- One of two blocks that hang a fixed shaft under a robot's top plate; the suspension turns on the shaft's ends.
- Datum: shaft axis (x = z = 0) and the robot's centre plane (y = 0).
- Shaft: 19.96 mm journal, with a shoulder at y = 98.5. A shim runs against the block at y = 118.5, and the suspension beyond it has 0.2 mm of end play. The shaft must not turn or slide.
- Plate: underside at z = 36, with 6.6 mm holes at x = ±22, y = 108.5.
- A screw head, 13 mm across and 8 high, hangs from the plate at x = 0, y = 110.
- Pillars: one inboard with its face at y = 96.5; one ahead from x = 37.5.
- Load: about 400 N upward, and 60 N fore and aft in braking.
- Dust and some damp from the floor. Need: 2,000 a year.

The shoulder and the shim leave exactly 20 mm, a stock flat bar. Extruded bar can come some 0.3 mm too thick, though, which would use up the 0.2 mm of end play and clamp the suspension, so bar over 20 mm is first skimmed to 20. Beyond that, sawn 6061 bar, 60 mm long and 54 high, needs only drilling, reaming and tapping, all in one jig. That keeps bore and screw holes in line with each other.

The load presses the block against the plate, so two M6 threads, 44 mm apart, only have to hold it in place. In the 20 H7 bore the pressure is 400 / (20 x 20) = 1 MPa. Chamfers of 0.5 mm at both mouths lead the shaft in.

The hanging screw head falls right over the block, so a pocket of 14 mm, 9 deep, takes it with 0.5 mm round it and 1 mm above the pocket's floor. Below the bore 8 mm of metal remains, enough thread for an M6 set screw that stops the shaft from turning and sliding.

The part in CadQuery (millimetres):

```python
"""Pivot block. x and z count from the shaft's axis, y from the block's middle, which lies 108.5 from the robot's centre plane; +y is outboard."""

import cadquery as cq

TOP_Z = 196
POSTS = [(x, y) for x in (72, -150) for y in (110, -110)]
PIVOT_Z = 160
PIVOT_D = 20
ROCKER_Y = 136
ROCKER_T = 30
JOURNAL_T = 1.5
SHIM_T = 1
HANGER_L, HANGER_T, HANGER_UNDER, HANGER_HOLES, HANGER_RELIEF = 60, 20, 18, 44, (14, 9)  # the last pair is the pocket's diameter and depth
HANGER_Y = ROCKER_Y - ROCKER_T / 2 - JOURNAL_T - SHIM_T - HANGER_T / 2
BUSH_CHAMFER = 0.5
PILLAR_THREAD = 14
TAPS = {4: (0.7, 3.3), 6: (1, 5), 8: (1.25, 6.8), 12: (1.75, 10.2)}  # pitch and core drill


def tapped_hole(d, thread):
    """A blind hole down from z = 0: the thread, the drilled run-out and the drill's point."""
    pitch, drill = TAPS[d]
    core, depth = drill / 2, thread + 3 * pitch
    return (
        cq.Workplane("XZ")
        .polyline([(0, 0), (0, -depth - 0.6 * core), (core, -depth), (core, -thread), (d / 2, -thread), (d / 2, 0)])
        .close()
        .revolve(360, (0, 0, 0), (0, 1, 0))
    )


top, (relief, depth) = TOP_Z - PIVOT_Z, HANGER_RELIEF
pillar_hole = tapped_hole(6, PILLAR_THREAD).val()

block = (
    cq.Workplane("XY", origin=(0, 0, -HANGER_UNDER))
    .box(HANGER_L, HANGER_T, top + HANGER_UNDER, centered=(True, True, False))
    # H7, with a lead-in at both ends
    .copyWorkplane(cq.Workplane("XZ", origin=(0, -HANGER_T / 2, 0)))
    .pushPoints([(0, 0)])
    .hole(PIVOT_D)
    .edges("%CIRCLE")
    .chamfer(BUSH_CHAMFER)
    .copyWorkplane(cq.Workplane("XY", origin=(0, 0, top)))
    .rarray(HANGER_HOLES, 1, 2, 1)
    .eachpoint(lambda loc: pillar_hole.moved(loc), True, combine="cut")
    # for the screw head that hangs from the plate
    .copyWorkplane(cq.Workplane("XY", origin=(0, 0, top)))
    .pushPoints([(0, POSTS[0][1] - HANGER_Y)])
    .hole(relief, depth)
    # for the set screw
    .copyWorkplane(cq.Workplane("XY"))
    .pushPoints([(0, 0)])
    .hole(6, HANGER_UNDER)
)

result = block
```
